The plastic bowl of a compressed-air filter needs a valve body in its floor that lets water out when the air is off and shuts by 0.1 MPa. Measured down from the floor's flat inner face, which is 12.4 to 15.1 mm across, the bowl has a 10.15 mm hole 9 mm long, with a 10 × 1 mm O-ring in an 11.5 mm gland at 0.9 to 2.3 mm; the sliding stem, when raised, has a 7.6 mm O-ring centred at 1.1 mm, a 6.4 mm spring from 2.7 to 10.5 mm, a 5.4 mm shoulder at 9.2 mm above its 5 mm shank, and a clip at 12.5 mm. Air at up to 1.0 MPa, proof 1.5 MPa, drives the stem 1.3 mm down against 1.5 N, and a hand lifts it with 40 N; the rim may stand 2 mm above the face, since water below it stays, and 200,000 are needed a year.

The stem's O-ring needs a smooth, round seat that stays wet without rusting, so I turn the housing from aluminium 6061-T6. A 6.8 mm bore clears the spring by 0.2 mm a side, and 1.5 N over its 36 mm² is 0.04 MPa, below the 0.1 MPa limit. Above it a 45° cone opens to 8.6 mm. The raised O-ring then has 0.5 mm of room all round for water, and 1.3 mm lower it meets the cone. The 2 mm floor carries the spring, guides the shank in a 5.1 mm hole and stops the shoulder.

At proof, 1.5 MPa over the 10 mm body, round which the O-ring seals, pushes down with 118 N. The 13 mm head reaches past the gland's rounded mouth onto the flat face, at about 10 MPa. A groove 0.4 mm deep, just below the bowl, takes a wire ring that resists the push of the hand. The nose tapers to 8.6 mm, to spread that ring as it goes on.

The model, in OpenSCAD:

```openscad
// Drain housing. Heights count up from the nose's lower end; the bowl's flat inner face is at 12.5.

$fn = 96;

BOWL_NECK_H = 5.5;
BOWL_BOSS_H = 3.5;
DRAIN_D = 10;
DRAIN_HEAD = 13;
DRAIN_HEAD_H = 1.5;
DRAIN_NOSE = 3.5;
DRAIN_TIP = 8.6;
RING_WIRE = 0.8;
DRAIN_H = DRAIN_NOSE + BOWL_NECK_H + BOWL_BOSS_H + DRAIN_HEAD_H;
DRAIN_GUIDE = 5.1;
DRAIN_BORE = 6.8;
DRAIN_MOUTH = 8.6;
DRAIN_FLOOR = 2;
DRAIN_SEAT = 9.8;

RING_Z = DRAIN_NOSE - RING_WIRE / 2;

// Outlines of [diameter, height]
HOUSING_OUTLINE = [
    [DRAIN_TIP, 0],
    [DRAIN_D, DRAIN_NOSE - 1.7],
    [DRAIN_D, DRAIN_H - DRAIN_HEAD_H],
    [DRAIN_HEAD, DRAIN_H - DRAIN_HEAD_H],
    [DRAIN_HEAD, DRAIN_H]
];
SEAT_OUTLINE = [
    [DRAIN_MOUTH, DRAIN_H],
    [DRAIN_MOUTH, DRAIN_SEAT + (DRAIN_MOUTH - DRAIN_BORE) / 2],
    [DRAIN_BORE, DRAIN_SEAT]
];

module outline(corners) {
    polygon([for (c = corners) [c[0] / 2, c[1]]]);
}

module housing() {
    rotate_extrude()
        difference() {
            outline(concat(
                [[DRAIN_GUIDE, 0]],
                HOUSING_OUTLINE,
                SEAT_OUTLINE,
                [[DRAIN_BORE, DRAIN_FLOOR], [DRAIN_GUIDE, DRAIN_FLOOR]]
            ));
            // groove for DIN 7993 A10
            translate([DRAIN_D / 2 + 0.1, RING_Z])
                circle(r = 0.5);
        }
}

housing();
```
